We need 2,000 a year of the body plate of a six-legged classroom robot, through which pupils must see the drives below. Measured from its centre, six leg hubs 25 mm across sit underneath at 60 mm radius, every 60 degrees from the controller's long axis, each with a 5.8 mm spigot, four 2.85 mm pips at 7 mm radius and four 2 mm screws at 10 mm, both on the diagonals; a controller stands on M3 screws at 89 x 62 mm; a 25 mm wide battery hangs below, turned 30 degrees anticlockwise from that axis as seen from above, in two 4.8 x 1 mm straps 15 mm either side of centre; and two 2.3 mm battery wires are tied down under the controller and bend through the plate. Twelve servo plugs, 7.8 x 2.5 mm, pass up near the rim, where sensor brackets with M3 holes 10 mm apart also go, and each hub brings up to 0.12 N m of bending and 0.15 N m of torque.

Seeing through it rules out metal, and a flat plate full of holes suits laser cutting: clear cast acrylic, 4 mm thick, holes first and rim last. A hub's weakest line runs along two opposite slots and through the hole between them: of a 25 mm strip it leaves 7 mm, with about 18.7 mm³ of section modulus, so 0.12 N m gives 6.4 MPa, which is still low for acrylic, whose strength is about 70 MPa.

The disc is 148 mm across, 1.5 mm beyond the hubs. Each hub gets a 6 mm hole, which also admits a screwdriver, and four radial slots 3 mm wide that take a pip at the inner end and a screw at the outer.

Plugs pass through twelve slots of 11 x 4 mm. Between each pair lie three 3.2 mm holes at 5 mm pitch, so the outer two fit a bracket. Straps use 6 x 3 mm slots. The battery wires get two tie holes and a 17 x 8 mm slot with room to bend. The space left over carries a mounting grid of 4 mm wide slots at 10 mm pitch.

The model, in FreeCAD:

```python
"""Deck."""

import math
import FreeCAD as App
import Part
from FreeCAD import Vector

LEGS = 6
HIP_CIRCLE_R = 60
DECK_D, DECK_T = 148, 4
HUB_ACCESS_D = 6
HUB_SLOT_W, HUB_SLOT_R = 3, (7, 10)
RIM_ROW = 62  # from the middle to each row of lead slots
LEAD_SLOT_L, LEAD_SLOT_W, LEAD_SLOT_AT = 11, 4, 14
RIM_HOLE_D, RIM_HOLE_PITCH = 3.2, 5
GRID_PITCH, GRID_REACH, GRID_SLOT_L, GRID_SLOT_W = 10, 4, 9.5, 4  # the rows under the controller
VEE_SLOT_AT, VEE_SLOT_L = (5, 50), 9
STRAP_SLOT_L, STRAP_SLOT_W = 6, 3
SPACER_HOLE_D = 3.4  # M3, medium fit
POWER_LANE_Y, POWER_TIE_X = -15, 44  # where the battery lead is tied to the deck, clear of every solder tail
POWER_SLOT_X, POWER_SLOT_L, POWER_SLOT_W = 32, 17, 8  # the battery lead bends down through it
MOUNT_PITCH = (89, 62)
PACK_W = 25
PACK_TURN = 30
STRAP_AT = 15
TIE_T = 1
POWER_D = 2.3
MOUNTS = [(sx * MOUNT_PITCH[0] / 2, sy * MOUNT_PITCH[1] / 2) for sx in (-1, 1) for sy in (-1, 1)]
POWER_TIE_SPAN = 2 * POWER_D + TIE_T


def polar(r, angle):
    return r * math.cos(math.radians(angle)), r * math.sin(math.radians(angle))


def turned(x, y, angle):
    (a, b), (c, d) = polar(x, angle), polar(y, angle + 90)
    return a + c, b + d


def deck_holes():
    """The deck's round holes: (x, y, diameter)."""
    holes = [(*polar(HIP_CIRCLE_R, 60 * k), HUB_ACCESS_D) for k in range(LEGS)]
    holes += [(*turned(RIM_ROW, i * RIM_HOLE_PITCH, 30 + 60 * k), RIM_HOLE_D) for k in range(LEGS) for i in (-1, 0, 1)]
    holes += [(POWER_TIE_X, POWER_LANE_Y + s * POWER_TIE_SPAN / 2, RIM_HOLE_D) for s in (-1, 1)]
    return holes + [(x, y, SPACER_HOLE_D) for x, y in MOUNTS]


def deck_slots():
    """The deck's slots: (x, y, length, width, angle)."""
    slots = []
    for k in range(LEGS):
        for a in (45, 135, 225, 315):
            x, y = polar(sum(HUB_SLOT_R) / 2, a)
            slots.append((*turned(HIP_CIRCLE_R + x, y, 60 * k), HUB_SLOT_R[1] - HUB_SLOT_R[0] + HUB_SLOT_W, HUB_SLOT_W, 60 * k + a))
        slots += [(*turned(RIM_ROW, s * LEAD_SLOT_AT, 30 + 60 * k), LEAD_SLOT_L, LEAD_SLOT_W, 120 + 60 * k) for s in (-1, 1)]
    slots += [(sx * VEE_SLOT_AT[0], sy * VEE_SLOT_AT[1], VEE_SLOT_L, GRID_SLOT_W, -45 * sx * sy) for sx in (-1, 1) for sy in (-1, 1)]
    straps = [turned(s * STRAP_AT, t * (PACK_W + TIE_T) / 2, PACK_TURN) for s in (-1, 1) for t in (-1, 1)]
    slots += [(x, y, STRAP_SLOT_L, STRAP_SLOT_W, PACK_TURN) for x, y in straps]
    slots.append((POWER_SLOT_X, POWER_LANE_Y, POWER_SLOT_L, POWER_SLOT_W, 0))
    # The general mounting grid: slots lie along x and y in turn, and keep clear of spacers, straps and the battery lead. Four of them reach 0.5 mm over a hub's rim.
    keep_clear = [(polar(HIP_CIRCLE_R, 60 * k), 15) for k in range(LEGS)] + [(m, 8) for m in MOUNTS] + [(s, 8.5) for s in straps] + [((POWER_SLOT_X, POWER_LANE_Y), 14)]
    for i in range(-GRID_REACH, GRID_REACH + 1):
        for j in range(-GRID_REACH, GRID_REACH + 1):
            at = (i * GRID_PITCH, j * GRID_PITCH)
            if math.hypot(*at) < RIM_ROW - GRID_SLOT_L and all(math.dist(at, p) > r for p, r in keep_clear):
                slots.append((*at, GRID_SLOT_L, GRID_SLOT_W, 90 * ((i + j) % 2)))
    return slots


def slot_cutter(x, y, length, width, angle):
    r = width / 2
    h = length / 2 - r
    wire = Part.Wire([
        Part.LineSegment(Vector(-h, -r, 0), Vector(h, -r, 0)).toShape(),
        Part.Arc(Vector(h, -r, 0), Vector(h + r, 0, 0), Vector(h, r, 0)).toShape(),
        Part.LineSegment(Vector(h, r, 0), Vector(-h, r, 0)).toShape(),
        Part.Arc(Vector(-h, r, 0), Vector(-h - r, 0, 0), Vector(-h, -r, 0)).toShape(),
    ])
    cutter = Part.Face(wire).extrude(Vector(0, 0, DECK_T))
    cutter.Placement = App.Placement(Vector(x, y, 0), App.Rotation(Vector(0, 0, 1), angle))
    return cutter


holes, slots = deck_holes(), deck_slots()
cutters = [Part.makeCylinder(d / 2, DECK_T, Vector(x, y, 0)) for x, y, d in holes]
cutters += [slot_cutter(*slot) for slot in slots]
deck = Part.makeCylinder(DECK_D / 2, DECK_T).cut(cutters)

result = deck
Part.show(result)
```
